This part ties a slide to its timing belt, 6 mm wide with round teeth at 2 mm pitch. The belt is an endless loop, already tensioned, and the part has to go inside it: the two runs' pitch lines are 12.7 mm apart. The flat seat under the slide lies 9.5 mm above the belt's middle, and a fixed plate lies 17 mm below that seat. On one axis the seat is the floor of a pocket 5 mm deep, with corners of 3 mm radius: its walls stand 10.8 mm inside the pitch line, 5 mm outside it and, at one end, 12.2 mm from the middle between the screws; the other end is open. On the other axis the seat is sunk 2 mm, with a wall only 5 mm outside the pitch line. Two M3 screws join part and slide, 15 mm apart and 5.6 mm inside the pitch line; on one axis they come from below into threads, on the other from above into nuts. A steel plate presses on the belt's back. The pull reaches 43 N. With two axes, 1,200 are needed a year.

An endless belt can't be threaded through a clamp, so the block stands inside the loop and the belt is pressed into its side. It reaches 10.5 mm in from the pitch line and stays 1.3 mm clear of the other run's teeth. Its two inner corners are chamfered by 2 mm: one has to clear the rounded corner at the pocket's closed end, and the other only matches it.

Over its 24 mm length about 12 teeth engage, so 43 N comes to 3.6 N a tooth. The toothed groove is 6.4 mm wide with a lip above and below. The belt's back stands 0.08 mm proud, so the steel plate presses on the belt before it meets the block. Sintering can scatter by more than that, but a belt left 0.1 mm below the face still has 0.6 mm of its 0.7 mm teeth in the grooves. Two 2.3 mm holes take that plate's tapping screws.

Hexagonal pockets from below, 5.8 mm across flats, hold either a cap screw's head or a nut, so one shape serves both axes. A knurled M3 head may measure 5.68 mm, and sintering can close a pocket by 0.1 mm, which leaves 5.7 mm; a pocket drawn at 5.6 mm would end up 0.18 mm too tight. A nut, at least 6.0 mm across its corners, still can't turn in them. Fine teeth and pockets in a small block suit sintered PA12, printed with the teeth upright.

The model, in FreeCAD:

```python
"""Belt clamp. Stands inside the belt's loop; the belt's pitch line runs along x, with the teeth toward -y, in a groove with a lip on each side."""

import math
import FreeCAD as App
import Part
from FreeCAD import Vector

TOOTH_PITCH = 2
BELT_W = 6
BELT_LAND = 0.25
TOOTH_H = 0.7
CLAMP_L, CLAMP_H, CLAMP_Y, CLAMP_BELT, CLAMP_HOLES = 24, 13.7, (-10.5, 0.3), -9.5, [(-7.5, -5.6), (7.5, -5.6)]  # the belt's back stands 0.08 proud of the block
CLAMP_GRIP, CLAMP_HEX, CLAMP_CORNER = 7.5, 5.8, 2  # each pocket under it takes a screw's head, knurled up to 5.68, on X and a nut on Y
PINCH_HOLES = [(-3, -3.6), (3, -3.6)]


def about(middle, size):
    return (middle - size / 2, middle + size / 2)


def prism(points, z):
    """A solid with the outline points, drawn from z[0] to z[1]."""
    corners = [Vector(x, y, z[0]) for x, y in points]
    face = Part.Face(Part.makePolygon(corners + corners[:1]))
    return face.extrude(Vector(0, 0, z[1] - z[0]))


groove = about(CLAMP_BELT, BELT_W + 0.4)
left, right = about(0, CLAMP_L)
front, back = CLAMP_Y

clamp = prism([
    (left + CLAMP_CORNER, front),
    (right - CLAMP_CORNER, front),
    (right, front + CLAMP_CORNER),
    (right, back),
    (left, back),
    (left, front + CLAMP_CORNER),
], (-CLAMP_H, 0))

# the belt's groove, with its teeth
belt = [(left - 1, back + 1), (left - 1, -BELT_LAND)]
for i in range(CLAMP_L // TOOTH_PITCH + 1):
    x = left + i * TOOTH_PITCH
    for dx, dy in [(-0.7, 0), (-0.4, -TOOTH_H - 0.05), (0.4, -TOOTH_H - 0.05), (0.7, 0)]:
        belt.append((x + dx, -BELT_LAND + dy))
belt += [(right + 1, -BELT_LAND), (right + 1, back + 1)]
clamp = clamp.cut(prism(belt, groove))

hex_r = CLAMP_HEX / 2 / math.cos(math.pi / 6)
for x, y in CLAMP_HOLES:
    corners = [(x + hex_r * math.cos(i * math.pi / 3), y + hex_r * math.sin(i * math.pi / 3)) for i in range(6)]
    clamp = clamp.cut(prism(corners, (-CLAMP_H, -CLAMP_GRIP)))
    clamp = clamp.cut(Part.makeCylinder(3.4 / 2, CLAMP_H + 2, Vector(x, y, -CLAMP_H - 1)))

for x, z in PINCH_HOLES:
    clamp = clamp.cut(Part.makeCylinder(2.3 / 2, back - front + 2, Vector(x, front - 1, z), Vector(0, 1, 0)))

result = clamp.removeSplitter()
Part.show(result)
```
